Last gear of a robot's side brush drive, and the shaft down to the brush. Datum: floor under the brush axis (mm).
- Driving pinion: 10 teeth, module 0.5, 20°, profile shift +0.3, at 16.5 centres, z 21 to 25.5.
- Plain bearing in the gear case: bore 8.1 at z 20.9, tapering to 7.95 at z 12.3. Its upper end is an 11 mm seat for the gear.
- A fixed 3 mm post stands over the gear, 6 from the axis, its tip at z 24.9.
- Brush hub: square socket 5.55 with 0.8 corners, z 11.2 down to 7, drafted 0.6°. A 2.2 × 6.5 thread-forming screw comes from below, its head at z 5.5.
- Felt washer on the journal, between bearing and hub, against hair and dust: bore 7.45, outside 14.5, z 11.2 to 12.
- Radius free inside the case: 15.
- Torque 0.03 N·m, 0.12 at a stall; 150 rpm.
- Hair, dust, damp. No regular greasing.
- 100,000 a year.

Gear, journal and brush drive are one acetal moulding. It slides on the plain bearing without regular grease, and there is no joint to work loose.

The 16.5 mm centres call for 66 teeth in all, so this gear has 56, with a shift of −0.3 to suit the pinion. At a stall the tooth force is 0.12 N·m / 14 mm = 8.6 N. On 3.6 mm of face that is about 16 MPa.

The journal starts at 7.92 mm and narrows by its 0.6° draft. The bearing tapers the same way, so the play stays near 0.2 mm over its length. Below it a 5.5 mm square drives the hub.

Thick acetal sinks, so the gear is recessed from below to a 1.8 mm web, and the shaft is cored 4.4 mm from above. A 1.7 mm hole from below gives the screw 5 mm of thread.

A 0.5 mm deep dimple in the web, 9.75 mm from the axis, takes the gate's stub. It lies outside the path of the fixed post.

CAD program (FreeCAD, mm):

```python
"""Side output gear."""

import math
import FreeCAD as App
import Part
from FreeCAD import Vector

THIN = 1.8  # the gear's web
DRAFT = 0.6
LEAN = math.tan(math.radians(DRAFT))
SMALL_PILOT = 1.7
GATE_ROOM = 0.5  # for the stub of a gate
SHIFT = 0.3
BACKLASH = 0.06
HUB_Z = (3.6, 11.2)
SQUARE = 5.5
SIDE_MODULE = 0.5
SIDE_TEETH = (10, 56, 10, 56)
SIDE_SHAFT_D = 8
SIDE_GEAR_Z, SIDE_GEAR_TOP, SIDE_GEAR_GATE = 21, 24.6, (9.75, 0)  # faces of the output gear, and the dimple that takes the stub of its gate


def polar(r, angle, across=0, z=0):
    c, s = math.cos(math.radians(angle)), math.sin(math.radians(angle))
    return Vector(r * c - across * s, r * s + across * c, z)


def oblong(width, r, z):
    """A square wire with round corners, centred on the z axis."""
    half = width / 2
    flat = half - r
    edges = []
    for angle in (0, 90, 180, 270):
        start, end = polar(half, angle, -flat, z), polar(half, angle, flat, z)
        corner = polar(flat * math.sqrt(2) + r, angle + 45, 0, z)
        edges.append(Part.LineSegment(start, end).toShape())
        edges.append(Part.Arc(end, corner, polar(half, angle + 90, -flat, z)).toShape())
    return Part.Wire(edges)


def post(at, d, z0, z1, taper=DRAFT):
    """A round post from z0 to z1. It is true at z0 and narrows from there by its draft."""
    height = abs(z1 - z0)
    end = d / 2 - height * math.tan(math.radians(taper))
    return Part.makeCone(d / 2, end, height, Vector(at[0], at[1], z0), Vector(0, 0, 1 if z1 > z0 else -1))


def pilot(at, d, mouth, end):
    """A drafted hole for a thread-forming screw, true to size half way down."""
    return post(at, d + abs(end - mouth) * LEAN, mouth, end)


def teeth(count, module, shift, z):
    """20 degree involute teeth, with a gap at +x."""
    pressure, pitch = math.radians(20), module * count / 2
    base, root, tip = pitch * math.cos(pressure), pitch - module * (1.25 - shift), pitch + module * (1 + shift)
    thick = module * (math.pi / 2 + 2 * shift * math.tan(pressure)) - BACKLASH

    def involute(angle):
        return math.tan(angle) - angle

    def half(r):
        return math.degrees(thick / 2 / pitch + involute(pressure) - involute(math.acos(min(base / r, 1))))

    flank = (root, (root + tip) / 2, tip)
    edges = []
    for k in range(count):
        mid = 360 * k / count + 180 / count
        rising = [polar(r, mid - half(r), 0, z) for r in flank]
        falling = [polar(r, mid + half(r), 0, z) for r in reversed(flank)]
        following = polar(root, mid + 360 / count - half(root), 0, z)
        edges.append(Part.Arc(*rising).toShape())
        edges.append(Part.LineSegment(rising[-1], falling[0]).toShape())
        edges.append(Part.Arc(*falling).toShape())
        edges.append(Part.LineSegment(falling[-1], following).toShape())
    return Part.Face(Part.Wire(edges))


top = SIDE_GEAR_TOP
gear = teeth(SIDE_TEETH[3], SIDE_MODULE, -SHIFT, SIDE_GEAR_Z).extrude(Vector(0, 0, top - SIDE_GEAR_Z))

depth = top - THIN - SIDE_GEAR_Z
ring = Part.makeCylinder(23 / 2, depth, Vector(0, 0, SIDE_GEAR_Z)).cut(
    Part.makeCylinder(12 / 2, depth, Vector(0, 0, SIDE_GEAR_Z)))
gear = gear.cut(ring)
gear = gear.cut(post(SIDE_GEAR_GATE, 2.6, top, top - GATE_ROOM, 20))

shaft = post((0, 0), SIDE_SHAFT_D - 0.08, SIDE_GEAR_Z, HUB_Z[1])
square_end = HUB_Z[0] + 3.4
inset = (HUB_Z[1] - square_end) * LEAN
square = Part.makeLoft([
    oblong(SQUARE, 0.8, HUB_Z[1]),
    oblong(SQUARE - 2 * inset, 0.8 - inset, square_end),
], True, True)
gear = gear.fuse(shaft).fuse(square).removeSplitter()

gear = gear.cut(post((0, 0), 4.4, top, HUB_Z[1] + 2.6))
gear = gear.cut(pilot((0, 0), SMALL_PILOT, square_end, HUB_Z[1] + 1.5))

result = gear
Part.show(result)
```
